The ball screw of a wafer elevator turns in a fixed bearing pair at its foot. This housing holds the pair to the back of the column and passes on up to 530 N, up or down.

Heights are from the pair's lower face, x from the screw's axis.

- Bearings: two angular contact, 22 mm outside, 14 mm high together. A cap enters from above and clamps their outer rings; it has four M3 screws on a 29 mm circle, at 45° to the column's face.
- Below the pair, grease is kept in by a sealing ring 12 × 18 × 3 mm, running on a 12 mm sleeve.
- Column: flat face 19 mm in front of the axis, less a shim of 0.3 to 0.8 mm. At height 5.5 it has M6 threads at x ±24, and a hole and a slot for 6 mm pins at x ±15.
- Room: 116 mm wide, 35 mm behind the axis, from −7 mm (a turning nut) to 28 mm (the lift at its lowest).

Cleanroom air at 23 °C; 150 units a year.

The screw can only stand parallel to the column if the bearing bore is parallel to the mounting face. So that face and the seats for bearings and seal are cut in one set-up, in a 64 × 37 × 21 mm block of 6061-T6, then anodised.

The 22 mm seat ends on a 5 mm floor that carries the outer rings. The floor also holds the seal in an 18 mm seat, above a 1.5 mm wall whose 13 mm bore leaves 0.5 mm round the sleeve.

Thrust acts 19 mm from the column and tries to tip the block about its edge. With the screws at mid-height, they hold 530 × 19 / 10.5 = 960 N, or 480 N for each M6, which is light for that size. Their heads are sunk 13.5 mm from behind.

Two 6 mm pins, pressed 8 mm into the front face, set the position. They stay in this part, so the housing returns to its place after service.

The model, in build123d:

```python
"""Bearing housing. The part is drawn from its underside, z = 0, so the pair's lower face is at z = 5; the screw's axis is x = y = 0, and the column is at -y.
The places of screws and pins are those in the whole elevator, where the underside is at z = 66 and the axis at y = 105."""

import math
from typing import NamedTuple
from build123d import *

UP, DOWN, LEFT, RIGHT, FRONT, BACK = (0, 0, 1), (0, 0, -1), (-1, 0, 0), (1, 0, 0), (0, -1, 0), (0, 1, 0)
SIDES = (-1, 1)
ON = (Align.CENTER, Align.CENTER, Align.MIN)
PITCH = {3: 0.5, 4: 0.7, 5: 0.8, 6: 1, 8: 1.25}
CLEARANCE = {3: 3.4, 4: 4.5, 5: 5.5, 6: 6.6}
COUNTERBORE = {3: 6.5, 4: 8, 5: 10, 6: 11}
WASHER = {3: (7, 3.2, 0.5), 4: (9, 4.3, 0.8), 5: (10, 5.3, 1)}  # ISO 7089: outside, bore, thickness
toothed_t = 0.4
stroke = 260
thin_sheet, sheet = 1, 1.5
edge_break = 0.5
small_break = 0.3
dowel_press = 0.02
base_w, base_t = 205, 12
prong_out = 57
column_y = 71
column_t = 15
column_top = 435
column_back = column_y + column_t
ear_z = 406
column_rib_x, column_rib_t, column_rib_d = 64, 12, 54
column_side, rear_y = column_rib_x + column_rib_t / 2, column_back + column_rib_d
top_plate_t = 12
top_plate_float = 0.8  # each way on its screws, to set the ball screw parallel to the rails
column_mid = column_y + column_t / 2
column_screw_x, column_screw_ys, column_screw_zs = 38, (100, 128), range(40, 401, 120)
top_screw_x, top_screw_y = 45, 120
column_dowel_x = 51
rail_x, block_holes = 77.5, 20
rail_l = 420
rail_z = 14
rail_end = 10
rail_pitch = 25
rail_grip = 3.5
shoulder = 2
rail_y = column_y + shoulder
block_zs = (315, 395)
axis_y = 105
screw_bearing = (8, 22, 7, 12.5)
housing_w, housing_z, housing_h, housing_lip = 64, 66, 21, 5
shim_t = 0.5  # in front of the housing; picked from 0.3 to 0.8 at assembly, to bring the screw's foot under the nut
housing_front = column_back + shim_t
housing_d = 2 * (axis_y - housing_front)
housing_screw_x, housing_grip, housing_dowel_x = 24, 24, 15
cap_t = 4
cap_circle = 29
seal_d = 18
seal_wall = 1.5
seal_wall_bore = 13
cap_gap = 0.7  # under the flange, so that the spigot clamps two outer rings that are each 0.25 under size
nut_z = 376
flange_t = 10
flange_circle = 32
nut_bracket_screw_x, nut_bracket_screw_zs = 15, (386, 402)
brake_h = 14
brake_circle = 42
brake_z = column_top + top_plate_t
dust_cap_h = 25
dust_cap_circle = 58
motor_y = 18
stand_w = 78
stand_d = 46
stand_top = 116
motor_plate_t = 5
leg_t = 8
foot_t = 6
leg_x, motor_plate_z = (stand_w - leg_t) / 2, stand_top - motor_plate_t
foot_screw_x, stand_screw_y = 44, 16.5
stand_front = motor_y - stand_d / 2
stand_cover_zs = (34, 100)
liner_screw_x = 76
liner_screw_ys = (14, 32)
neck_h = 11
motor_z = stand_top + neck_h
motor_circle = 22
shaft_block_screw_y = 14
shaft_block_screw_z = 70
well_z = 83
retainer_screw_x = 13
frame_w, frame_t, frame_y, frame_top = 190, 15, 45, 765
frame_back, frame_mid = frame_y + frame_t, frame_y + frame_t / 2
frame_rib_screw_zs = range(355, 736, 95)
shield_x = 67.5
shield_zs = (432, 565, 698)
flag_z = 338
flag_h = 28
flag_screw_zs = (368, 392)
sub_plate_screw_xs = (69, 87)
sub_plate_screw_y = 30
level_r = 114
level_angles = (270, 30, 150)
level_l = 35
level_head = 6.4
pull_sunk = 5  # a pull screw inside each levelling screw draws the platform onto it
seat_floor = 2
platform_t = 8
platform_z = 790
platform_top = platform_z + platform_t
apron_screw_x, apron_screw_ys = 98, (0, 92)
guide_h = 10
h_bar_w = 5
groove_play = 0.05
groove_adjust, guide_adjust = 0.5, 0.75  # each way
guide_front_screw, guide_rear_screw, guide_front_grip = (79, -12), (80, 12), 5
groove_w = h_bar_w + groove_play
centre_screw_x, centre_screw_y, centre_grip = 18, 6, 3.5  # y: from the groove's flank
centre_recess = 1.5
button_x = 35
holder_h = 23
holder_screw_y = 13
sensor_t = 7
sensor_holes = 19
sensor_hole_y = 11.5
beam_x, beam_y = (frame_w + sheet) / 2, 94
limit_trip = 1.5  # the limits trip this far beyond the stroke
home_z, bottom_z = flag_z + flag_h, flag_z - stroke
travel_beams = [(-1, home_z, 0), (1, home_z, limit_trip), (1, bottom_z, -limit_trip)]  # side, height, setting: home, upper limit, lower limit
ledge_t = 5
ledge_screws = (12.5, 20.5)
bar_x = 147
bar_y = 127.5
bar_w = 20
bar_z1 = 762
standoff_zs = (319, 399)
top_block_h = 43
top_block_screw_y = 6
ear_screw_y = 79
skirt_screw_ys, skirt_screw_z = (36, ear_screw_y), 7
rear_cover_zs = (40, 230, 420)
bracket_w = 2 * (prong_out + sheet)
bracket_y = -22
opening_zs = ((33, 93), (115, 187))
bracket_screw_ys = (-14, -3)
amplifier_z = 222.5
amplifier_holes = (-2, 16)
post_y = -14
post_z = 120
post_l = 31.5
post_end = bracket_w / 2 + post_l
p_clip_t = 2
lug_x = -60
lug_y = 26
lug_t = 0.8
table_lug_x, table_lug_y = 8, 146
small_ferrite_d = 19
case_rounding = 0.4
front_ferrite_y = -122
tie_ear_y = 9
tie_ear_t = 2
board_t = 1.6
board_holes = 90
guard_t = 2
pillar_l = 15
board_z = 15  # the height of its feet
board_x, board_reach, board_turn = 4, 55, 39  # reach: from the sill that it lies on to its middle
board_top = board_z + board_t
guard_z = board_top + pillar_l
board_earth = (17, -14)
housing_at = Pos(0, axis_y, housing_z)
centre_bars_at = [Pos(0, axis_y + s * groove_w / 2, platform_top) * Rot(Z=90 - 90 * s) for s in SIDES]
earth_at = Pos(lug_x, lug_y, base_t) * Rot(Z=-90)
table_earth_at = Pos(table_lug_x, table_lug_y, platform_z) * Rot(X=180)
bracket_tie_at = Pos(-bracket_w / 2, post_y + tie_ear_y, post_z) * Rot(Y=-90)
bracket_nut_at = bracket_tie_at * Pos(0, -tie_ear_y, -sheet) * Rot(X=180)
sill_z, case_r = opening_zs[0][0], case_rounding * small_ferrite_d
board_run, board_rise = bracket_y - (front_ferrite_y - small_ferrite_d / 2 + case_r), sill_z - (small_ferrite_d - case_r)
board_lean = math.degrees(math.atan2(board_rise, board_run) - math.asin(case_r / math.hypot(board_run, board_rise)))
board_at = Pos(board_x, bracket_y, sill_z) * Rot(X=board_lean) * Pos(0, -board_reach, -board_z) * Rot(Z=board_turn)
board_earth_at = board_at * Pos(*board_earth, board_z) * Rot(X=180)
board_nut_at = board_earth_at * Pos(Z=2 * lug_t + toothed_t)


def facing(point, way):
    """A place whose z axis points along way."""
    return Location(Plane(origin=point, z_dir=way))


def circle_of(y, z, diameter, angles):
    return [(diameter / 2 * math.cos(math.radians(a)), y + diameter / 2 * math.sin(math.radians(a)), z) for a in angles]


def row(way, points):
    return [facing(p, way) for p in points]


def pairs(way, points):
    """Each point and its mirror image across x = 0, the left ones first."""
    return [facing((s * x, y, z), (s * way[0], way[1], way[2])) for s in SIDES for x, y, z in points]


class Screws(NamedTuple):
    """A screwed joint. The places lie on the tapped face and point toward the heads; grip lies under a head, sunk is its counterbore.
    With adjust, the holes let the piece be set so far each way."""
    standard: str
    m: int
    length: int
    places: list
    grip: float
    sunk: float = 0
    adjust: float = 0

    @property
    def clearance(self):
        return self.m + 2 * self.adjust if self.adjust else CLEARANCE[self.m]

    @property
    def heads(self):
        return [place * Pos(Z=self.grip) for place in self.places]


class Dowels(NamedTuple):
    """Two ISO 2338 pins, pressed halfway into blind holes. The places lie on that face and point into the piece that takes them in a hole and a slot."""
    d: int
    length: int
    places: list

    @property
    def depth(self):
        return self.length / 2 + 1


CAP, BUTTON = "ISO4762", "ISO7380"
DIAGONALS = (45, 135, 225, 315)
rail_holes = range(rail_end, rail_l, rail_pitch)
block_pattern = [(u * block_holes / 2, v * block_holes / 2) for u in SIDES for v in SIDES]
board_pattern = [(u * board_holes / 2, v * board_holes / 2) for u in SIDES for v in SIDES]
travel_sensors_at = [Pos(s * beam_x, beam_y, z + setting - sensor_t / 2) for s, z, setting in travel_beams]
seats_at = [Pos(p) for p in circle_of(axis_y, platform_z, 2 * level_r, level_angles)]
post_at = Pos(bracket_w / 2, post_y, post_z) * Rot(Y=90)
screws = {
    "Column screw": Screws(CAP, 5, 16, pairs(DOWN, [(column_screw_x, column_mid, base_t), *[(column_rib_x, y, base_t) for y in (column_mid, *column_screw_ys)]]), 6, 6),
    "Column rib screw": Screws(CAP, 5, 20, pairs(FRONT, [(column_rib_x, column_back, z) for z in column_screw_zs]), 9, 6),
    "Top plate screw": Screws(CAP, 5, 25, pairs(UP, [(top_screw_x, column_mid, column_top), (column_rib_x, top_screw_y, column_top)]),
                              top_plate_t + WASHER[5][2], adjust=top_plate_float),
    "Rail screw": Screws(CAP, 3, 10, pairs(FRONT, [(rail_x, rail_y, rail_z + z) for z in rail_holes]), rail_grip),
    "Housing screw": Screws(CAP, 6, 35, pairs(BACK, [(housing_screw_x, column_back, housing_z + housing_h / 2)]), housing_grip, shim_t + housing_d - housing_grip),
    "Cap screw": Screws(CAP, 3, 10, row(UP, circle_of(axis_y, housing_z + housing_h, cap_circle, DIAGONALS)), cap_gap + cap_t),
    "Dust cap screw": Screws(CAP, 3, 30, row(UP, circle_of(axis_y, brake_z, dust_cap_circle, DIAGONALS)), dust_cap_h),
    "Ball nut screw": Screws(CAP, 4, 20, row(DOWN, circle_of(axis_y, nut_z, flange_circle, (30, 150, 210, 330))), flange_t),
    "Brake screw": Screws(CAP, 3, 20, row(UP, circle_of(axis_y, brake_z, brake_circle, (30, 150, 270))), brake_h),
    "Foot screw": Screws(CAP, 4, 16, pairs(UP, [(foot_screw_x, motor_y + s * stand_screw_y, base_t) for s in SIDES]), foot_t + WASHER[4][2]),
    "Shaft block screw": Screws(CAP, 4, 12, pairs(RIGHT, [(leg_x - leg_t / 2, motor_y + s * shaft_block_screw_y, shaft_block_screw_z) for s in SIDES]), 3.5, 4.5),
    "Retainer screw": Screws(BUTTON, 3, 8, pairs(UP, [(retainer_screw_x, motor_y, well_z)]), sheet),
    "Motor plate screw": Screws(CAP, 3, 10, pairs(UP, [(leg_x, motor_y + s * stand_screw_y, motor_plate_z) for s in SIDES]), motor_plate_t + WASHER[3][2]),
    "Motor screw": Screws(CAP, 3, 20, row(DOWN, circle_of(motor_y, motor_z, motor_circle, DIAGONALS)), neck_h + motor_plate_t),
    "Stand cover screw": Screws(BUTTON, 3, 6, pairs(FRONT, [(leg_x, stand_front, z) for z in stand_cover_zs]), thin_sheet),
    "Liner screw": Screws(BUTTON, 3, 8, pairs(UP, [(liner_screw_x, y, base_t) for y in liner_screw_ys]), thin_sheet),
    "Guide block screw": Screws(CAP, 3, 14, pairs(FRONT, [(rail_x + u, frame_back, z + v) for z in block_zs for u, v in block_pattern]), 11, 4),
    "Nut bracket screw": Screws(CAP, 4, 20, pairs(FRONT, [(nut_bracket_screw_x, frame_back, z) for z in nut_bracket_screw_zs]), 10.5, 4.5),
    "Frame rib screw": Screws(CAP, 4, 20, pairs(BACK, [(rail_x, frame_y, z) for z in frame_rib_screw_zs]), 10.5, 4.5),
    "Shield screw": Screws(BUTTON, 3, 8, pairs(BACK, [(shield_x, frame_back, z) for z in shield_zs]), thin_sheet),
    "Flag screw": Screws(CAP, 4, 8, pairs(RIGHT, [(frame_w / 2, frame_mid, z) for z in flag_screw_zs]), sheet),
    "Sub-plate screw": Screws(CAP, 5, 16, pairs(UP, [*[(x, frame_mid, frame_top) for x in sub_plate_screw_xs], (rail_x, sub_plate_screw_y, frame_top)]), 6, 6),
    "Pull screw": Screws(CAP, 4, 45, row(DOWN, [at.position for at in seats_at]), seat_floor + level_l + level_head - pull_sunk, pull_sunk),
    "Apron screw": Screws(BUTTON, 4, 8, pairs(DOWN, [(apron_screw_x, y, platform_z) for y in apron_screw_ys]), thin_sheet),
    "Guide front screw": Screws(CAP, 4, 12, pairs(UP, [(*guide_front_screw, platform_top)]), guide_front_grip + WASHER[4][2], adjust=guide_adjust),
    "Guide rear screw": Screws(BUTTON, 4, 18, pairs(UP, [(*guide_rear_screw, platform_top)]), guide_h + WASHER[4][2], adjust=guide_adjust),
    "Centre bar screw": Screws(BUTTON, 3, 12, [at * Pos(s * centre_screw_x, centre_screw_y, -centre_recess) for at in centre_bars_at for s in SIDES],
                               centre_recess + centre_grip + WASHER[3][2], adjust=groove_adjust),
    "Holder screw": Screws(CAP, 3, 20, row(DOWN, [(button_x + s * sensor_holes / 2, axis_y - holder_screw_y, platform_z) for s in SIDES]), 14, holder_h - 14),
    "Presence sensor screw": Screws(CAP, 3, 12, row(DOWN, [(button_x + s * sensor_holes / 2, axis_y + sensor_hole_y, platform_z - holder_h) for s in SIDES]), sensor_t),
    "Travel sensor screw": Screws(CAP, 3, 12, [at * Pos(s * sensor_holes / 2, sensor_hole_y) for at in travel_sensors_at for s in SIDES], sensor_t),
    "Sensor bracket screw": Screws(CAP, 3, 12, [facing((s * column_side, beam_y + sensor_hole_y, z - sensor_t / 2 - drop), (s, 0, 0))
                                                for s, z, _ in travel_beams for drop in ledge_screws], ledge_t),
    "Side bar screw": Screws(CAP, 6, 25, pairs(RIGHT, [(bar_x - bar_w / 2, bar_y, z) for z in standoff_zs]), 13, 7),
    "Top block screw": Screws(CAP, 4, 40, pairs(UP, [(bar_x, bar_y + s * top_block_screw_y, bar_z1) for s in SIDES]), 30, top_block_h - 30),
    "Front cover screw": Screws(BUTTON, 3, 8, pairs(RIGHT, [(base_w / 2, ear_screw_y, ear_z), *[(base_w / 2, y, skirt_screw_z) for y in skirt_screw_ys]]), sheet),
    "Rear cover screw": Screws(BUTTON, 3, 6, pairs(BACK, [(column_rib_x, rear_y, z) for z in rear_cover_zs]), thin_sheet),
    "Board bracket screw": Screws(CAP, 3, 8, pairs(RIGHT, [(prong_out, y, base_t / 2) for y in bracket_screw_ys]), sheet),
    "Amplifier screw": Screws(BUTTON, 3, 8, row(BACK, [(x, bracket_y, amplifier_z) for x in amplifier_holes]), sheet),
    "Cord post screw": Screws(BUTTON, 3, 8, row(LEFT, [post_at.position]), sheet),
    "Cord clip screw": Screws(BUTTON, 3, 8, row(RIGHT, [(post_end, post_y, post_z)]), p_clip_t),
    "Bracket tie screw": Screws(BUTTON, 3, 8, [bracket_nut_at * Rot(X=180)], sheet + tie_ear_t),
    "Earth screw": Screws(CAP, 3, 8, [earth_at], toothed_t + lug_t),  # its seat and thread are masked in anodising
    "Table earth screw": Screws(CAP, 3, 8, [table_earth_at], toothed_t + lug_t),  # masked likewise
    "Board earth screw": Screws(BUTTON, 3, 8, [board_nut_at * Rot(X=180)], board_t + 2 * lug_t + toothed_t),
    "Board screw": Screws(BUTTON, 3, 6, [board_at * Pos(x, y) * Rot(X=180) for x, y in board_pattern], 0),  # kept in its feet while the board is off the bracket
    "Guard screw": Screws(BUTTON, 3, 6, [board_at * Pos(x, y, guard_z) for x, y in board_pattern], guard_t),
}
dowels = {
    "Column dowel": Dowels(6, 16, pairs(DOWN, [(column_dowel_x, column_mid, base_t)])),
    "Housing dowel": Dowels(6, 16, pairs(FRONT, [(housing_dowel_x, housing_front, housing_z + housing_h / 2)])),
    "Sub-plate dowel": Dowels(4, 16, pairs(UP, [(sum(sub_plate_screw_xs) / 2, frame_mid, frame_top)])),
}


def rod(diameter, z0, z1, mode=Mode.ADD):
    with Locations((0, 0, z0)):
        Cylinder(diameter / 2, z1 - z0, align=ON, mode=mode)


def bore(diameter, z0, z1):
    rod(diameter, z0, z1, Mode.SUBTRACT)


def thread_depth(m, engaged):
    return math.ceil(engaged + 1.5 * PITCH[m])


def tap(m, engaged):
    """A blind tapped hole down from the current place, drilled three pitches past its thread."""
    depth = thread_depth(m, engaged)
    bore(m, -depth, 0)
    bore(round(m - PITCH[m], 1), -depth - 3 * PITCH[m], -depth)


def tapped_holes(at, *joints, through=0):
    """The threads of those joints, in a piece that stands at at."""
    for joint in map(screws.get, joints):
        with Locations([at.inverse() * place for place in joint.places]):
            if through:
                bore(joint.m, -through, 0)
            else:
                tap(joint.m, joint.length - joint.grip)


def clear_holes(at, *joints):
    """The clearance holes and counterbores of those joints, in a piece that stands at at."""
    for joint in map(screws.get, joints):
        with Locations([at.inverse() * place for place in joint.places]):
            bore(joint.clearance, 0, joint.grip)
            if joint.sunk:
                bore(COUNTERBORE[joint.m], joint.grip, joint.grip + joint.sunk)


def dowel_holes(at, *joints):
    """The blind reamed holes that grip those dowels, in a piece that stands at at."""
    for joint in map(dowels.get, joints):
        with Locations([at.inverse() * place for place in joint.places]):
            bore(joint.d - dowel_press, -joint.depth, 0)


def mouth(builder, diameter, z):
    """The round edge of that diameter at that height."""
    return [e for e in builder.edges().filter_by(GeomType.CIRCLE) if abs(e.radius - diameter / 2) < 1e-4 and abs(e.arc_center.Z - z) < 1e-4]


with BuildPart() as part:
    with BuildSketch():
        Rectangle(housing_w, housing_d)
        Circle(seal_wall_bore / 2, mode=Mode.SUBTRACT)
    extrude(amount=housing_h)
    bore(screw_bearing[1], housing_lip, housing_h)  # H7, for the matched pair of 708 bearings
    bore(seal_d, seal_wall, housing_lip)  # H7, for the lower sealing ring
    chamfer(mouth(part, screw_bearing[1], housing_h), edge_break)
    chamfer(mouth(part, seal_d, housing_lip), small_break)
    clear_holes(housing_at, "Housing screw")
    dowel_holes(housing_at, "Housing dowel")
    tapped_holes(housing_at, "Cap screw")

result = part.part
```
